- Carries torque from either of two coaxial plugs to a door lock's bolt. Datum: the plugs' axis and the middle between them.
- Plug ends: 12.95 mm across, reaching to 1.5 mm from the middle on both sides.
- Retaining rings on the plugs start 4.375 mm from the middle.
- Housing gap: floor 15.2 mm below the axis.
- Two coupling halves slide through together, wings 1.1 to 1.3 mm apart. Each has a 6.4 mm hub and wings 3 mm wide, 10.6 mm over the tips, upright when no key is in. At least one half must always be engaged.
- Bolt work: sweep at most 15 mm, contact at least 7 mm wide.
- At rest it must stand 2 mm or more outside a web 10 mm wide that hangs below the axis.
- 2.5 N m; 200,000 a year, lightly oiled.

The shape is a constant outline with one inner web, which pressed and sintered steel gives in two levels without machining. It is blackened and oiled.

The web is 2.4 mm thick. That is more than the 1.3 mm between the coupling's wings, so one half is always inside it, and it fits the 3 mm between the plugs. Its winged opening is 0.1 mm larger all round than the coupling.

Each side has a 13.1 mm bore that rides on a plug end, in a ring 16.8 mm across with a 1.85 mm wall. The 8.4 mm width clears the retaining rings.

The lug reaches 14.9 mm and is set 28° from straight down, so its outer corner stands 4.2 mm out past the side of the web, and still 3.6 mm when the lug sags to 25°, against the 2 mm needed. Its inner flank stays within the web's width. It widens from 4 mm at the neck to 6 mm at the tip. At 2.5 N m the tip takes 168 N, and the neck bends at 168 × 6.5 / (8.4 × 4² / 6) = 49 MPa.

Edge chamfers end in a 0.15 mm land, so the punch has no feather edge.

The model, in CadQuery:

```python
"""Cam."""

import cadquery as cq

PLAY = 0.1
CAM_D, CAM_W, SWEEP_R, LUG_ANGLE = 16.8, 8.4, 14.9, 28  # the lug sags by the coupling's backlash, to 25 degrees
LUG_NECK_W, LUG_HEAD_W, LUG_TIP_W = 4, 5.4, 6
LUG_NECK_R, LUG_HEAD_R, LUG_ROUND = 9.2, 10.4, 0.8
CAM_EDGE, CAM_LAND = 0.2, 0.15  # the chamfer ends in a land, for the punch's rim
CAM_BORE_D, CAM_WEB = 13.1, 2.4
HUB_D = 6.4
WING_W = 3
WING_SPAN = 10.6
WING_ROUND = 0.5


def winged(play=0):
    """The coupling's outline, or with play the opening that it drives."""
    return (
        cq.Sketch()
        .rect(WING_W + 2 * play, WING_SPAN + 2 * play)
        .vertices()
        .fillet(WING_ROUND + play)
        .reset()
        .circle(HUB_D / 2 + play)
        .clean()
    )


def cam_outline():
    flank = [(LUG_NECK_W / 2, 0), (LUG_NECK_W / 2, -LUG_NECK_R), (LUG_HEAD_W / 2, -LUG_HEAD_R), (LUG_TIP_W / 2, -SWEEP_R)]
    points = [*reversed(flank), *[(-x, y) for x, y in flank]]
    return (
        cq.Sketch()
        .polygon([*points, points[0]])
        .circle(SWEEP_R, mode="i")
        .circle(CAM_D / 2)
        .clean()
        .vertices(cq.selectors.BoxSelector((-CAM_D, -2 * SWEEP_R, -1), (CAM_D, -CAM_D / 4, 1)))
        .fillet(LUG_ROUND)
        .reset()
    )


cam = (
    cq.Workplane("XY")
    .add(cam_outline().wires().val())
    .toPending()
    .offset2D(-CAM_LAND)
    .extrude(CAM_W / 2, both=True)
    .faces("|Z")
    .edges()
    .chamfer(CAM_EDGE)
)
body = cq.Workplane("XY").placeSketch(cam_outline()).extrude(CAM_W / 2 - CAM_EDGE, both=True)
cam = cam.union(body).rotate((0, 0, 0), (0, 0, 1), LUG_ANGLE)

bore = cq.Workplane("XY").workplane(offset=CAM_WEB / 2).circle(CAM_BORE_D / 2).extrude(CAM_W)
cam = cam.cut(bore).cut(bore.mirror("XY"))
cam = cam.cut(cq.Workplane("XY").placeSketch(winged(PLAY)).extrude(CAM_WEB, both=True))

result = cam
```
